An upright metal bridge, 10 mm thick, stands on the plastic deck of an underwater vehicle and holds its tether. A pull astern tries to tip it over. Design the brace that keeps it upright; it stands ahead of the bridge.

- Datum: the corner between the deck's top and the bridge's front face.
- The bridge has 5.5 mm holes 10 and 42 mm above the deck.
- The deck, 12 mm thick, has 5.5 mm holes 30, 105 and 174 mm ahead of the bridge, in the same upright plane.
- The tether pulls 900 N astern, 77 mm above the bridge's end bolts. Two braces share this, 35 N m each.
- Sideways there are 11 mm on each side of that plane: a housing's flange on one, a float on the other.
- Fresh and salt water. 60 a year.

Two rows of holes at right angles suggest a flat gusset with screws in its edges. I rout it from 12 mm HDPE, which leaves 5 mm to the flange and to the float and needs no protection from salt.

The upper screw in the bridge works hardest: 35 N m over the 32 mm between the two screws is 1.1 kN. A thread-forming 4.8 screw with about 20 mm in the plastic has some 300 mm² of thread to shear, so 3.7 MPa. That is low enough to do without inserts.

The edge at the bridge is 53 mm high, to reach past the upper screw. Toward the bow the knee drops to 25 mm, which still covers the 23 mm pilots with 2 mm to spare. It ends 10 mm beyond the last deck hole. The level pilots stop 5 mm short of the nearest upright one, so the screws don't meet. Wide curves join the two heights.

CAD program (CadQuery, mm):

```python
"""Bridge knee.

x points astern and y up, from the vehicle's origin; the corner between deck and bridge lies at (66, 224).
"""

import cadquery as cq

PILOT, PILOT_DEPTH = 3.6, 22  # for a thread-forming screw 4.8 x 32
SHEET = 12
DECK_Z = 212
DECK_TOP = DECK_Z + SHEET
BRIDGE_Y = 71
BRIDGE_T = 10
KNEE_BACK = BRIDGE_Y - BRIDGE_T / 2
KNEE_SCREWS_Y = (-108, -39, 36)
KNEE_SCREWS_Z = (234, 266)
KNEE_EDGE = [(KNEE_BACK, DECK_TOP), (KNEE_BACK, 277), (40, 277, 20), (-40, 249, 60), (-118, 249, 5), (-118, DECK_TOP)]


def plate(points, thickness=SHEET):
    """A polygonal plate with rounded corners."""
    body = cq.Workplane("XY").polyline([p[:2] for p in points]).close().extrude(thickness)
    for x, y, radius in (p for p in points if len(p) == 3):
        corner = cq.selectors.NearestToPointSelector((x, y, thickness / 2))
        body = body.edges("|Z").edges(corner).fillet(radius)
    return body


KNEE_PILOT_DEPTH = PILOT_DEPTH + 1

knee = (
    plate(KNEE_EDGE)
    .copyWorkplane(cq.Workplane("YZ", origin=(KNEE_BACK, 0, SHEET / 2)))
    .pushPoints([(z, 0) for z in KNEE_SCREWS_Z])
    .hole(PILOT, KNEE_PILOT_DEPTH)
    .copyWorkplane(cq.Workplane("XZ", origin=(0, DECK_TOP, SHEET / 2)))
    .pushPoints([(y, 0) for y in KNEE_SCREWS_Y])
    .hole(PILOT, KNEE_PILOT_DEPTH)
)

result = knee
```
